Two joints in a clutch linkage, 600 pins a year, each connect a 16 mm wide eye to an 8 mm plate lying flat against its side, both with 10 mm holes. The linkage pushes and pulls with 750 N, at most 900 N, while the eye turns by up to 20 degrees; it works under a hood in dust and damp, and a mechanic must be able to take the pin out from one side without special tools. At one of the joints a rubber track runs level with the pin, 22 mm from the eye's free side, and a flywheel turns 47 mm from the plate's free side.

The plate stands on one side of the eye only, so the pin works as a short cantilever. With 900 N at the eye's middle, 8 mm from the plate, it bends with 7.2 N m: 75 MPa on a 9.92 mm pin. Shear is only 12 MPa. Bright C45 bar carries that untreated.

The shank is 0.08 mm under the holes, so it turns freely and pushes out by hand. A 16 mm head, 4 mm thick, stops it on one side. On the other an E-clip snaps into a groove 8 mm in diameter and 1.05 mm wide, and comes off with a screwdriver. With its head the pin is 32 mm long, so at the joint beside the track it cannot come out on the eye's side, where it lacks 10 mm. There it is fitted the other way round, with its head on the plate and the clip on the eye: the 47 mm before the flywheel let it out with 15 mm to spare. Its clipped end stands 4 mm out of the eye, and stays 18 mm clear of the track.

Eye and plate together measure 24 mm, and the groove begins at 24.3, which leaves 0.3 mm so that paint or dirt does not jam the joint. Another 2.65 mm beyond the groove backs the clip. Head, shank and groove are turned in one setting, and the edges are broken by 0.3 mm.

CAD program (FreeCAD, mm):

```python
"""Clevis pin."""

import FreeCAD as App
import Part
from FreeCAD import Vector

RUN = 0.08


def half_section(profile, edge):
    """Face through points (diameter, z), counterclockwise; edge breaks the outer square corners."""
    spots = [Vector(d / 2, 0, z) for d, z in profile]
    points = []
    for k, corner in enumerate(spots):
        back = (spots[k - 1] - corner).normalize()
        on = (spots[(k + 1) % len(spots)] - corner).normalize()
        if corner.x > 0 and on.cross(back).y < 0:
            points += [corner + back * edge, corner + on * edge]
        else:
            points.append(corner)
    return Part.Face(Part.makePolygon(points + points[:1]))


def turned(profile, edge):
    return half_section(profile, edge).revolve(Vector(0, 0, 0), Vector(0, 0, 1), 360)


# The head goes on the eye, but on the plate at the joint beside the track, where the pin only comes out toward the flywheel
CLEVIS_PIN = [(0, -4), (16, -4), (16, 0), (10 - RUN, 0), (10 - RUN, 24.3), (8, 24.3), (8, 25.35), (10 - RUN, 25.35), (10 - RUN, 28), (0, 28)]


def make_clevis_pin():
    return turned(CLEVIS_PIN, 0.3)


result = make_clevis_pin()
Part.show(result)
```
